Oil fills the neutral bushing of an outdoor transformer right up to the top of its porcelain. There a copper stem comes out, and this part closes the gap round it.

- Stem: 12 mm in diameter, smooth at this height.
- Porcelain below: a flat top 36 mm across, with a 14 mm bore.
- Porcelain cap above: 37 mm across, its underside flat over 34 mm, with a 13 mm bore. A nut on the stem presses it down.
- When tightened, cap and porcelain are 3 mm apart and must not touch.
- The part must seal against the stem as well as against both porcelain faces, and not stand out past the cap.
- Oil pressure about 27 kPa; the stem warms with the oil.
- Rain, sun and -25 to 40 °C outside.
- 600 a year.

Oil could escape two ways here: outward between the porcelain faces, and upward along the stem. One flat nitrile ring stops both, and nitrile withstands the oil.

For the stem, the bore is 11.5 mm on a 12 mm shank, so the ring grips before anything is tightened. The squeeze then presses it in harder. It also spans the 1 mm gap between the stem and the porcelain's bore.

For the faces, the ring is 4 mm thick and is pressed to 3 mm, a quarter of its height. The two pieces of fired porcelain stay apart, and the rubber follows their unevenness.

The outside is 30 mm, 3 mm inside the edge of the porcelain's top all round. A 36 mm ring, level with that edge, would cover the porcelain's whole sealing face. Once squeezed, though, its rubber would spread to about 41 mm, 2 mm past the cap's 37 mm edge all round and more at mid-height. The 30 mm ring spreads to about 34 mm, or 36 mm at mid-height if the porcelain holds its faces fast, so it stays under the cap. It still covers 8 mm of the porcelain's face round the bore.

It is cut from strip on a steel-rule die, since a plain ring at 600 a year needs no mould.

CAD program (CadQuery, mm):

```python
"""Neutral seal."""

import cadquery as cq

NEUTRAL = dict(stem=12, cap_r=18)
LV_SEAL_GAP = 3
SQUEEZE = 1  # the height that the ring loses when the cap is tightened
SPREAD_ROOM = 3  # left free all round, so that the squeezed rubber stays under the cap
outside = 2 * (NEUTRAL["cap_r"] - SPREAD_ROOM)
bore = NEUTRAL["stem"] - 0.5
height = LV_SEAL_GAP + SQUEEZE

result = cq.Workplane("XY").circle(outside / 2).circle(bore / 2).extrude(height)
```
